The front of a dispense controller has a small display behind an opening in its plastic face. We want a dark surround that frames the display and makes a smooth surface with its glass.

Measure x from the middle of the face and z from its lower edge.
- The opening runs from x -24 to 24 and z 130.5 to 166.5, with 0.5 mm corners.
- The display's glass is 47.6 x 35.6 mm, centred in it, and stands 0.5 mm proud of the face.
- Decorative grooves run upright at x -38.6 and 38.6, and must stay visible.
- The uppermost keys end at z 102. The face is flat up to z 195.

It will be wiped with solvent on a cloth. Make 300 a year.

A surround that carries nothing can be a piece of adhesive film. PET stands up to wiping with the usual solvents, and at 0.5 mm thick it ends level with the glass, so a cloth finds no edge at the display.

The window is 48 x 36 mm with 0.5 mm corners, the same as the opening in the face. No plastic shows round it, and the glass keeps 0.2 mm of play on each side.

Outside, the film measures 65 x 54.5 mm with 1 mm corners, from z 122 to 176.5. The border is 8.5 mm at the sides and below, and 10 mm above. It stops 6.1 mm short of the grooves and 20 mm above the keys.

It is cut by laser in one pass, so it needs no tool of its own.

The part in CadQuery (millimetres):

```python
"""Controller bezel, drawn lying flat: x is as in the brief, y is the brief's z (up from the face's lower edge), and z points out of the face, from 0 on its surface."""

import cadquery as cq

OVERLAY = 0.5
BOX_BEZEL_X, BOX_BEZEL_Z, BOX_SCREEN_X, BOX_SCREEN_Z = (-32.5, 32.5), (122, 176.5), (-24, 24), (130.5, 166.5)


def plate(a, b, radius):
    """A plate of the overlay's thickness over the spans a (x) and b (y), with rounded corners."""
    return (
        cq.Workplane("XY", origin=((a[0] + a[1]) / 2, (b[0] + b[1]) / 2, 0))
        .rect(a[1] - a[0], b[1] - b[0])
        .extrude(OVERLAY)
        .edges("|Z")
        .fillet(radius)
    )


bezel = plate(BOX_BEZEL_X, BOX_BEZEL_Z, 1).cut(plate(BOX_SCREEN_X, BOX_SCREEN_Z, 0.5))

result = bezel
```
